Gears run in an iron housing beside a winding drum. The housing's open end needs a cover that comes off for service. Datum: the drum shaft's axis.

- End face: 210 mm wide, from 100 mm below the axis to 95 above. One upper corner is bevelled by 49 mm.
- The wall at the sides and top of the opening is 18 mm thick and can be tapped. There is none below.
- The shaft ends in a 10 mm square, 1.5 mm behind the end face. The operator puts a hand crank on it, through the cover, to wind the wire.
- The cover mustn't stand out beyond the housing's outline.
- Oil is flung about inside; there is no pressure.
- 60 a year.

A flat plate is all this opening needs. It is 1.52 mm DC01 steel, laser cut to the housing's own outline with the bevelled corner, then powder coated.

A 22 mm hole on the shaft's axis lets the crank's socket over the 10 mm square while the lid stays on. Two M5 pan-head screws hold it, 96 mm either side of the axis. That is the middle of the 18 mm wall, 9 mm from the edge. They sit 4 mm below the axis, near half height, and two are quick to undo for service. The price is that the upper edge rests on its face without being clamped, and the lower edge has no face behind it, so a little oil may creep out.

A hollow 22 mm snap-in plug closes the crank hole. The shaft turns just behind it, so the crank may be used only with the drive switched off. That rule alone isn't enough: the square turns 3 mm behind the lid's outer face, where a finger could touch it through an open hole, and oil would be flung out. So the plug is one that only a screwdriver lifts, at least 15 mm wide inside to clear the turning square and no more than 10 mm deep behind the lid to clear the gear. It comes out only for winding, with the drive off, and goes back in before the drive is switched on.

The part in CadQuery (millimetres):

```python
"""Housing lid."""

import cadquery as cq

SHEET = 1.52  # 16 gauge
DRUM_Z = 930
CARRIAGE_TOP = 830
HOUSING_HALF = 105
HOUSING_TOP = 1025
HOUSING_BEVEL = 49
SCREW_HOLE = 5.5  # clearance for M5

# The piece's own origin lies on the drum's axis, at the outer face.
floor = CARRIAGE_TOP - DRUM_Z
top = HOUSING_TOP - DRUM_Z

housing_outline = [
    (-HOUSING_HALF, floor),
    (HOUSING_HALF, floor),
    (HOUSING_HALF, top),
    (-HOUSING_HALF + HOUSING_BEVEL, top),
    (-HOUSING_HALF, top - HOUSING_BEVEL),
]

lid = (
    cq.Workplane("XZ")
    .polyline(housing_outline)
    .close()
    .extrude(-SHEET)
    .faces("<Y")
    .workplane(origin=(0, 0, 0))
    .hole(22)  # for the winding crank; a snap-in plug closes it
    .pushPoints([(x, -4) for x in (-(HOUSING_HALF - 9), HOUSING_HALF - 9)])
    .hole(SCREW_HOLE)
)

result = lid
```
